Close the cabinet's right side, as seen from the front. x runs right from the robot's middle, y rearward, z up from the floor. The outer face lies at x 204.

- Sill: groove 3.6 mm wide at x 202.5, floor z 267, top z 270.
- Front post: outer face x 200.7 from y -169; it ends in a lip 1.8 mm thick, y -136 to -128, open behind on its inner side.
- Middle post: a fin at y -17.5 to -15.5, with its tip at x 192.7.
- Rear post: 20 mm square about (175, 150), pilot holes for 3.5 mm screws in its rear face at z 340, 610 and 870.
- Top cover: its 3 mm skirt starts at z 913, flush outside; behind y 170 it starts at z 931.
- Head plate: z 905 to 907, with its edge at x 200.7.
- Rear wall: starts at y 171.

No screws may show. The piece goes on from behind, after the posts and the top. A hand may push it with 150 N at mid-height. Visible, white; 3,000 a year.

It has to slide in from behind and show no screws, so the front is hooked and only the rear is screwed. Four hooks, 24 mm wide, slip behind the front post's lip; the lower edge runs in the sill's groove. Three tabs then meet the rear post's back face, where the rear wall will cover the screws. Their slots allow sideways adjustment and, at 6 mm high, 1.25 mm up or down; 4 mm would leave a 3.5 mm screw only 0.25 mm. The skin stands on the groove's floor, 603 mm below the top screw; there 15 K shifts ABS about 0.5 mm against the aluminium post, and 0.1% of shrinkage another 0.6 mm. Such a shift of 1.1 mm would take a bare screw head off one edge of its slot, so 11 mm washers go under the heads; they still overlap that edge by 1.4 mm.

A plain 3 mm wall would give under a 150 N push. Ten level ribs, 8 mm high and 1.5 mm thick, stiffen it from the fin to the rear post. Their crests lie 0.3 mm off the fin, so a push soon finds support there.

Along the top a tongue rises 8 mm behind the cover's skirt. It stops the wall from standing out past the cover, and closes the 1 mm seam to sight. The head plate's edge, 0.3 mm behind the wall, stops it from sinking in.

Hooks, ribs, tabs and tongue in one piece call for injection moulding. I use white ABS.

CAD program (CadQuery, mm):

```python
"""Right side skin. It slides in from behind: its hooks take the front post's lip, and its ribs bear on the middle post's fin"""

import math
import cadquery as cq

CORNER_X, CORNER_Y = 135, 170
CABINET_R = 69
CABINET_X = CORNER_X + CABINET_R
WALL = 3
DRAFT = 0.6
SLOPE = math.tan(math.radians(DRAFT))
SEAM = 1
PLAY = 0.3  # between mouldings
SILL_Z1 = 270
GROOVE_DEPTH = 3
GROOVE_Z = SILL_Z1 - GROOVE_DEPTH
SIDE_SEAM_Z = 912
FRAME_X, REAR_POST_Y, REAR_POST_W = 165, 150, 20
REAR_POST_X = FRAME_X + REAR_POST_W / 2
SKIN_SCREW_ZS, SKIN_TAB_T, SKIN_TONGUE_X = (340, 610, 870), 2.2, 198
RIB_T = 1.5
RIB_H = 8
SKIN_RIB_ZS = range(315, 900, 64)
HOOK_ZS, HOOK_W, HOOK_T, HOOK_L = (350, 490, 630, 770), 24, 1.8, 7
JAMB_BLADE_Y = -136
FIN_Y = -17.5


def level(z):
    """Sketch in x and y; extrudes upward."""
    return cq.Workplane("XY", origin=(0, 0, z))


def frontal(y):
    """Sketch in x and z; extrudes toward -y."""
    return cq.Workplane("XZ", origin=(0, y, 0))


def lateral(x):
    """Sketch in y and z; extrudes toward +x."""
    return cq.Workplane("YZ", origin=(x, 0, 0))


def drafted(x, y0, y1, z0, z1, height, taper):
    """A block that rises from x toward +x; a positive taper narrows it."""
    width, length = y1 - y0, z1 - z0
    inset = 2 * height * math.tan(math.radians(taper))
    return (
        lateral(x)
        .center((y0 + y1) / 2, (z0 + z1) / 2)
        .rect(width, length)
        .workplane(offset=height)
        .rect(width - inset, length - inset)
        .loft(ruled=True)
    )


SKIN_X, JAMB_Y = CABINET_X - WALL, SEAM - CORNER_Y
JAMB_X, HOOK_HEEL_Y = SKIN_X - PLAY, JAMB_BLADE_Y + HOOK_L + 1.5
HOOK_SPAN = (HOOK_ZS[0] - HOOK_W, HOOK_ZS[-1] + HOOK_W)

tab_y, tab_x = REAR_POST_Y + REAR_POST_W / 2, REAR_POST_X - 7
grip, tip, heel = JAMB_X - HOOK_T - 0.2, HOOK_HEEL_Y - HOOK_L, HOOK_HEEL_Y
hook = [(SKIN_X + 1, heel), (grip, heel), (grip - 0.4, tip), (grip - HOOK_T, tip), (grip - HOOK_T, heel + HOOK_T - 0.2), (SKIN_X + 1, heel + HOOK_T)]
lead_in = [(SKIN_X, heel), (SKIN_X, JAMB_Y), (SKIN_X + SLOPE * (heel - JAMB_Y), JAMB_Y)]
root, toe = (SKIN_X + 1 - FRAME_X - REAR_POST_W) * SLOPE, (FRAME_X + REAR_POST_W - tab_x) * SLOPE
tab = [(SKIN_X + 1, tab_y - root), (tab_x, tab_y + toe), (tab_x, tab_y + SKIN_TAB_T - 0.1), (SKIN_X + 1, tab_y + SKIN_TAB_T - 0.1 + root + toe)]
tongue = [(SKIN_X + 1, SIDE_SEAM_Z - 3), (SKIN_TONGUE_X, SIDE_SEAM_Z - 2.8), (SKIN_TONGUE_X, SIDE_SEAM_Z + 8), (JAMB_X, SIDE_SEAM_Z + 7.9), (JAMB_X, SIDE_SEAM_Z),
          (SKIN_X, SIDE_SEAM_Z), (SKIN_X + 1, SIDE_SEAM_Z - 1)]

skin = drafted(SKIN_X, JAMB_Y, CORNER_Y, GROOVE_Z, SIDE_SEAM_Z, WALL, 1)
skin = skin.faces(">X").edges("<Y or >Y").fillet(1)
skin = skin.union(frontal(0).polyline(tongue).close().extrude(tab_y, both=True))  # behind the top's skirt
skin = skin.cut(level(HOOK_SPAN[0]).polyline(lead_in).close().extrude(HOOK_SPAN[1] - HOOK_SPAN[0]))
for z in HOOK_ZS:
    skin = skin.union(level(z).polyline(hook).close().extrude(HOOK_W / 2, both=True))
for z in SKIN_RIB_ZS:
    skin = skin.union(drafted(SKIN_X - RIB_H, FIN_Y - 1, tab_y + 1, z - RIB_T / 2, z + RIB_T / 2, RIB_H + 0.5, -1))
for z in SKIN_SCREW_ZS:
    skin = skin.union(level(z).polyline(tab).close().extrude(10, both=True))
skin = skin.cut(
    frontal(tab_y).pushPoints([(tab_x, z) for z in SKIN_SCREW_ZS]).slot2D(20, 6).extrude(-WALL)
)  # room for shrinkage and heat; 11 mm washers cover them
skin = skin.union(
    drafted(SKIN_X - RIB_H, tab_y + 0.3, tab_y + 0.3 + RIB_T, SKIN_RIB_ZS[0] - 2, SKIN_RIB_ZS[-1] + 2, RIB_H + 0.5, -1)
)

result = skin
```
